Front half of a drone camera's ball-shaped housing, 3,000 a year. Zero is the centre, on the tilt axis x; the lens looks along -y.

It joins the metal rear half at y 0, on a 66.6 circle cut by flats at x ±26.2. Four 2 mm thread-forming screws come from behind at x ±14, z ±22.5 and reach 4.6 in. Nine ribs on the rear half, 3 apart and 0.8 high, meet the joint at the top.

The lens is 28 across up to y -19, then 21.6 up to y -28.6, and its glass ends at -30.5. A tilt motor 23 across and a bearing 18 across enter through the flats. Two metal rings will be bonded on: one 45.6 across with a 41.9 bore, 3 long, from y -24.6, its bore flared to 45 at the back to clear the ball, and one 42.6 across with a 38.5 bore, standing on the front face.

The ball tilts 45° up to 125° down; a bar 20 high stands 34.8 behind the axis. The tilt motor is small, so keep it light.

The rear half is metal and can take the heat, so the front can be light: PC-ABS, moulded with a 1.5 mm wall.

The shell continues the 33.3 mm radius and the flats. With the ribs it reaches 34.1 mm, which passes the bar behind. The barrel reaches 38.6 mm and would not pass, but at 125° down it and its rings are still 1 mm clear of the bar's lower edge. The ribs run on for 32° from the joint and end there.

A barrel of 20.8 mm radius stands forward to y -32.5, 2 mm beyond the glass, and guards it. Its side tapers slightly, so the larger ring slides on and is bonded; the smaller one stands on the barrel's front face. Inside the barrel a funnel with a 1.5 mm wall leads back from 36.5 mm across at y -32.5 to a 22 mm hole at y -29, 0.2 mm clear of the lens all round. The ball's dome is cut away there. Left standing, it would put the hole at y -29.8 to -31.4, 1.2 mm in front of the lens's 21.6 mm part, and the rim, 0.9 mm beyond the glass, could shade the picture's corners.

Half-round notches for a 24 mm circle, in both flats, clear motor and bearing. They are open at the joint, so the core forms them without slides. Four 4 mm posts with 1.6 mm holes, 6 mm deep, take the screws.

The model, in CadQuery:

```python
"""Camera front shell."""

import math
import cadquery as cq

PILOT = 1.6
BOSS = 4.2
SMALL_MOTOR = (23, 11, 5, 13)
BALL_R, BALL_HALF, BALL_WALL = 33.3, 26.2, 1.5
FINS = [-12 + 3 * k for k in range(9)]
BARREL_R = 20.8
BARREL_FRONT = -32.5
BEZEL_MOUTH = 38.5
BALL_SCREWS = [(x, z) for x in (-14, 14) for z in (-22.5, 22.5)]


def tan(degrees):
    return math.tan(math.radians(degrees))


def ball(depth=0.0):
    """The front half of the ball, with its two flats."""
    back = BALL_HALF - depth
    front = back - 40 * tan(0.6)
    flats = (
        cq.Workplane("XY", origin=(0, 0, -40))
        .polyline([(back, 0), (front, -40), (-front, -40), (-back, 0)])
        .close()
        .extrude(80)
    )
    return cq.Workplane("XZ").sphere(BALL_R - depth).intersect(flats)


def fins(reach):
    """Cooling ribs over the top of the ball."""
    ribs = []
    for x in FINS:
        r = math.sqrt(BALL_R ** 2 - x ** 2)
        ribs.append(
            cq.Workplane("XZ")
            .polyline([(x - 1.2, r - 0.9), (x + 1.2, r - 0.9), (x + 0.5, r + 0.8), (x - 0.5, r + 0.8)])
            .close()
            .revolve(reach, (0, 0), (1, 0))
        )
    return ribs


def motor_notches():
    return [
        cq.Workplane("YZ", origin=(s * 22, 0, 0)).circle((SMALL_MOTOR[0] + 1) / 2).extrude(s * 8)
        for s in (1, -1)
    ]


def lens_barrel(depth=0.0):
    """About y, pointing forward to -y. The bezel funnels in toward the lens."""
    front = BARREL_FRONT + depth
    floor = BARREL_FRONT + 4 + 1.11 * depth
    return (
        cq.Workplane("XY")
        .polyline([
            (0, -20),
            (BARREL_R + 0.2 - depth, -20),
            (BARREL_R - depth, front),
            (BEZEL_MOUTH / 2 - 1 + 0.23 * depth, front),
            (10, floor),
            (0, floor),
        ])
        .close()
        .revolve(360, (0, 0), (0, 1))
    )


def ball_with_barrel(depth=0.0):
    """The barrel takes the place of the ball's dome, so the funnel is open down to the lens."""
    dome = cq.Workplane("XZ", origin=(0, -21, 0)).circle(BARREL_R - depth - 0.5).extrude(19)
    return ball(depth).cut(dome).union(lens_barrel(depth))


posts = (
    cq.Workplane("XZ")
    .pushPoints(BALL_SCREWS)
    .circle((BOSS - 0.2) / 2)
    .extrude(22, taper=-0.6)
    .intersect(ball(BALL_WALL / 2))
)

part = ball_with_barrel()
for rib in fins(32):
    part = part.union(rib)
part = part.cut(ball_with_barrel(BALL_WALL)).union(posts)
for notch in motor_notches():
    part = part.cut(notch)

lens_hole = cq.Workplane("XZ", origin=(0, -20, 0)).circle(11).extrude(20)
pilots = cq.Workplane("XZ").pushPoints(BALL_SCREWS).circle(PILOT / 2).extrude(6)

result = part.cut(lens_hole).cut(pilots)
```
